This is the right outer wall of a bench key cutter. x runs from the front (0 to 406), z from the bench, and y is the distance from the middle.

- Base plate: edge at y = 152.5, M4 threads at z = 17, x = 25, 203, 397.
- Deck: 1.5 mm thick, top at z = 158, screwed from above at y = 130, x = 31 and 168; the wall must supply the threads.
- Tower behind x = 193: posts with outer faces at y = 137.5. M4 screws at x = 202.5 (z = 181, 340) and x = 398.5 (z = 100, 181, 374). At z = 100 a 15 mm spacer on the screw fills the gap between skirt and post. The roof rises from z = 360 to 392 at x = 387, then runs level.
- A 76 mm brush at (325, 229), to which the operator holds a key. Its pocket needs M4 screws at x = 266.5 and 374.5, z = 183 and 265.
- A snap-in switch, 13.5 × 29, at (220, 327).
- An earth lead at (237, 60).

Motor and supply inside give off heat. Hands and chips touch it; 150 a year.

One sheet can be skirt, deck support and tower wall, which saves joints for dust to enter. I laser-cut 1.5 mm DC01, fold it three times and powder coat it.

The skirt stands upright at y = 154 to z = 109, then slopes in to the tower's face at 139. In front of the tower the sheet folds inward under the deck, to y = 121, and carries clinch nuts for the deck's screws. A 2.5 mm gap parts this ledge from the tower wall, so each can be folded on its own.

The brush's window is 90 mm wide, from x = 275 to 365, and starts at z = 172. Its upper edge slopes from 235 to 250, so the brush's top stays covered. The lower corners have 18 mm radii.

Five slots low down let air in beside the controller, and three curved ones under the roof let it out. The earth lead gets a flush stud, masked from the coat. The top edge follows the roof.

The part in build123d (millimetres):

```python
"""Right side. It stands at -y, the operator's right."""

import math
from build123d import *

X, Y, Z = Vector(1, 0, 0), Vector(0, 1, 0), Vector(0, 0, 1)
BOTH = (-1, 1)


def at(x, y, z, way=Z):
    """A place whose z axis points along way: the seat of a screw's head, the mouth of a hole."""
    return Plane((x, y, z), z_dir=way).location


def sunk(places, depth):
    return [place * Pos(0, 0, -depth) for place in places]


def behind(places, depth):
    """The same places seen from the far side of a wall."""
    return [place * Pos(0, 0, -depth) * Rot(180, 0, 0) for place in places]


CLEAR = {3: 3.4, 4: 4.5, 5: 5.5, 6: 6.6, 8: 9}
CLINCH_HOLE = {3: 4.2, 4: 5.4}
SHEET = 1.5
SEAM = 0.2
DEPTH = 406
BASE_HALF, TOWER_HALF = 154, 139
FOOT_H, CREASE_Z, DECK_Z = 12, 109, 158
TOWER_X, EAVES_Z, ROOF_SLOPE, ROOF_CREASE = 193, 360, 9.5, 387  # behind the crease the roof is level
ROOF_RISE = math.tan(math.radians(ROOF_SLOPE))
ROOF_TOP = EAVES_Z + (ROOF_CREASE - TOWER_X) * ROOF_RISE
ROOF = Pos(TOWER_X, 0, EAVES_Z) * Rot(0, -ROOF_SLOPE, 0)
FLANK = (BASE_HALF - TOWER_HALF) / (DECK_Z - CREASE_Z)
BACK_IN = DEPTH - SHEET
LEDGE_Y = 121
RELIEF_Z = 153.5
RELIEF_W = 2.5
BED_T = 10
FRONT_POST_D = 16
REAR_POST_D = 12
FRONT_POST_X = TOWER_X + SHEET + FRONT_POST_D / 2
REAR_POST_X = BACK_IN - REAR_POST_D / 2
FRONT_TIE_Z = 340
REAR_TIE_Z = 374
WAIST_Z = 181
SKIRT_Z = 100
BED_EDGE_Z = FOOT_H + BED_T / 2
BED_SCREWS = [at(x, s * BASE_HALF, BED_EDGE_Z, s * Y) for s in BOTH for x in (25, DEPTH / 2, 397)]
WAIST_SCREWS = [at(x, s * TOWER_HALF, WAIST_Z, s * Y) for s in BOTH for x in (FRONT_POST_X, REAR_POST_X)]
TIE_SCREWS = [at(x, s * TOWER_HALF, z, s * Y) for s in BOTH for x, z in ((FRONT_POST_X, FRONT_TIE_Z), (REAR_POST_X, REAR_TIE_Z))]
SKIRT_SCREWS = [at(REAR_POST_X, s * BASE_HALF, SKIRT_Z, s * Y) for s in BOTH]
DECK_SCREWS = [at(x, s * 130, DECK_Z) for s in BOTH for x in (31, 168)]
VENT_PITCH = 12.7
SIDE_VENT_X, SIDE_VENT_Z, SIDE_VENT_W, SIDE_VENT_LS = 334, 61, 5, (25.4, 44.5, 63.5, 44.5, 25.4)
GILL, GILL_STEP, GILL_COUNT = ((314, 356), (321, 338.5), (321, 320.5)), 20, 3
WINDOW_X, WINDOW_Z, WINDOW_TOPS, WINDOW_R = (275, 365), 172, (235, 250), 18
ROCKER = (220, 327)
ROCKER_CUT = (13.5, 29)
LINER_SCREWS = [at(x, -TOWER_HALF, z, -Y) for x in (266.5, 374.5) for z in (183, 265)]
SIDE_EARTH_X = 237
SIDE_EARTH_Z = 60
EARTH_STUDS = [Plane((SIDE_EARTH_X, s * BASE_HALF, SIDE_EARTH_Z), x_dir=Z, z_dir=-s * Y).location for s in BOTH]


def flank_y(z):
    return BASE_HALF - (z - CREASE_Z) * FLANK


UP, DOWN = (Align.CENTER, Align.CENTER, Align.MIN), (Align.CENTER, Align.CENTER, Align.MAX)
CUT = Mode.SUBTRACT


def drill(places, d, depth, lead_in=0):
    with Locations(*places):
        Cylinder(d / 2, depth, align=DOWN, mode=CUT)
        if lead_in:
            Cone(d / 2, d / 2 + lead_in, lead_in, align=DOWN, mode=CUT)


def folded(points, t=SHEET):
    """The section of folded sheet: one face runs through the points, the metal lies to their left, and the inside radii equal t."""
    points = [Vector(*p) for p in points]
    ways = [(b - a).normalized() for a, b in zip(points, points[1:])]
    lefts = [Z.cross(way) for way in ways]
    other = [p + (a + b) * (t / (1 + a.dot(b))) for p, a, b in zip(points, lefts[:1] + lefts, lefts + lefts[-1:])]
    face = Face(Wire.make_polygon(points + other[::-1]))
    for k in range(1, len(points) - 1):
        outer, inner = (points[k], other[k]) if ways[k - 1].cross(ways[k]).Z > 0 else (other[k], points[k])
        for corner, radius in ((outer, 2 * t), (inner, t)):
            face = face.fillet_2d(radius, [face.vertices().sort_by_distance(corner)[0]])
    return face if face.normal_at().Z > 0 else -face


def fold(plane, points, ends, t=SHEET):
    """Folded sheet whose section lies on the plane, between two offsets along its normal."""
    extrude(plane.offset(min(ends)) * folded(points, t), amount=abs(ends[1] - ends[0]), dir=plane.z_dir)


ACROSS = Plane((0, 0, 0), x_dir=X, z_dir=-Y)  # sketches in x and z; offsets run toward -y


def side_blank():
    """The right side with what both sides have: skirt, sloping flank, deck ledge, tower wall and vents."""
    ledge_z, root = DECK_Z - SHEET, (-flank_y(RELIEF_Z), RELIEF_Z)
    with BuildPart() as side:
        fold(Plane.YZ, [root, (-BASE_HALF, CREASE_Z), (-BASE_HALF, FOOT_H)], (0, DEPTH))
        fold(Plane.YZ, [(-LEDGE_Y, ledge_z), (-flank_y(ledge_z), ledge_z), root], (2 * SHEET + SEAM, TOWER_X - RELIEF_W))
        fold(Plane.YZ, [(-TOWER_HALF, ROOF_TOP), (-TOWER_HALF, DECK_Z), root], (TOWER_X, DEPTH))
        with Locations(ROOF):
            Box(2 * DEPTH, 3 * BASE_HALF, 60, align=UP, mode=CUT)
        with BuildSketch(ACROSS.offset(BASE_HALF)):
            for k, length in enumerate(SIDE_VENT_LS):
                with Locations((SIDE_VENT_X + (k - 2) * VENT_PITCH, SIDE_VENT_Z)):
                    SlotOverall(length, SIDE_VENT_W, rotation=90)
        extrude(amount=-SHEET, mode=CUT)
        drill(BED_SCREWS[:3] + WAIST_SCREWS[:2] + TIE_SCREWS[:2] + SKIRT_SCREWS[:1], CLEAR[4], SHEET)
        drill(sunk(DECK_SCREWS[:2], SHEET), CLINCH_HOLE[4], SHEET)
        drill(behind(EARTH_STUDS[:1], 0), 4, SHEET)  # a flush stud for the side's earth lead, masked from the coat
    return side.part


with BuildPart() as side:
    add(side_blank())
    with BuildSketch(ACROSS.offset(TOWER_HALF)) as openings:
        Polygon((WINDOW_X[0], WINDOW_Z), (WINDOW_X[1], WINDOW_Z), (WINDOW_X[1], WINDOW_TOPS[1]), (WINDOW_X[0], WINDOW_TOPS[0]), align=None)
        fillet(openings.vertices().group_by(Axis.Y)[0], WINDOW_R)
        for k in range(GILL_COUNT):
            SlotArc(Edge.make_three_point_arc(*((x + k * GILL_STEP, z + k * GILL_STEP * ROOF_RISE) for x, z in GILL)), SIDE_VENT_W)
        with Locations(ROCKER):
            Rectangle(*ROCKER_CUT)
    extrude(amount=-SHEET, mode=CUT)
    drill(LINER_SCREWS, CLEAR[4], SHEET)

result = side.part
```
